An encoder disc has to be carried on the end of a motor shaft. Datum: the shim on the shaft's shoulder, heights aft.

The shaft's stub is 5.98 mm across, ends at 3.7 and has an M3 thread inside. The glass disc is 33 mm across and 1 thick, with a 10 mm bore; its underside belongs at 2.7. It is bonded only after it has been pushed true on the running shaft, which needs about 0.15 mm of freedom each way.

A detector board lies under the disc from 10 mm off the axis outwards. Another board closes the space at 9.9, and the fixing screw's head, 3 mm high, must stay under it. Speed is up to 5,000 rpm, temperature near 100 °C, and the part should add little inertia. We need 50,000 a year.

I make the hub a small cap, turned from 6061 bar: light, and accurate where it counts. Bore, neck and flange are cut in one chucking, so the flange runs true to the shaft.

The bore is 6 mm and 4.4 deep. The stub reaches only 3.7, so the screw presses the cap on the shim and never bottoms on the shaft. The closed end is at least 1.1 mm thick round its 3.4 mm screw hole.

The disc rests on a 16 mm flange, 1.2 thick, with its seat at 2.7. That gives a 3 mm wide ring of adhesive and stays 2 mm inside the detector board's edge. Above the seat the neck is 9.7 mm, which leaves the disc the 0.15 mm each way that it needs for truing.

The hub ends at 6 mm. With the screw's head that makes 9, clear of the board at 9.9.

The part in CadQuery (millimetres):

```python
"""Disc hub. A cap on the shaft's end: the screw bears on its closed end and clamps it on the shim."""

from math import radians, tan
import cadquery as cq

FRONT_L = 19.5
STATOR_L = 25
REAR_L = 18.5
REAR_AT = FRONT_L + STATOR_L
SEAM_AT = REAR_AT + REAR_L
LEAD_IN = 0.3
CLEAR = {2: 2.4, 2.5: 2.9, 3: 3.4}
DRILL_CONE = 20  # slope of a 140 degree point
SPIGOT_H = 2
STUB_D = 6
BASE_AT = SEAM_AT + SPIGOT_H
BASE_T = 1.6
STANDOFF_H = 1
DETECTOR_AT = BASE_AT + BASE_T + STANDOFF_H
DETECTOR_T = 1
CHIP_H = 0.9
DISC_GAP = 1.3
DISC_AT = DETECTOR_AT + DETECTOR_T + CHIP_H + DISC_GAP
DISC_PLAY = 0.3  # room to push the disc to centre on its flange
HUB_AT = 68.1
HUB_L = 6
HUB_D = 10
HUB_FLANGE_D = 16
HUB_FLANGE_T = 1.2
HUB_BORE_L = 4.4


def lean(height, angle):
    return height * tan(radians(angle))


def hub_profile():
    """The hub's outline (r, z): the disc lies on the flange, round the spigot."""
    r, spigot, flange, seat = HUB_D / 2, (HUB_D - DISC_PLAY) / 2, HUB_FLANGE_D / 2, DISC_AT - HUB_AT
    return [
        (r - LEAD_IN, 0),
        (r, LEAD_IN),
        (r, seat - HUB_FLANGE_T),
        (flange, seat - HUB_FLANGE_T),
        (flange, seat),
        (spigot, seat),
        (spigot, HUB_L - LEAD_IN),
        (spigot - LEAD_IN, HUB_L),
    ]


bore, hole = STUB_D / 2, CLEAR[3] / 2
hub = (
    cq.Workplane("XZ")
    .polyline([
        (bore, LEAD_IN),
        (bore + LEAD_IN, 0),
        *hub_profile(),
        (hole, HUB_L),
        (hole, HUB_BORE_L + lean(bore - hole, DRILL_CONE)),
        (bore, HUB_BORE_L),
    ])
    .close()
    .revolve(360, (0, 0, 0), (0, 1, 0))
)

result = hub
```
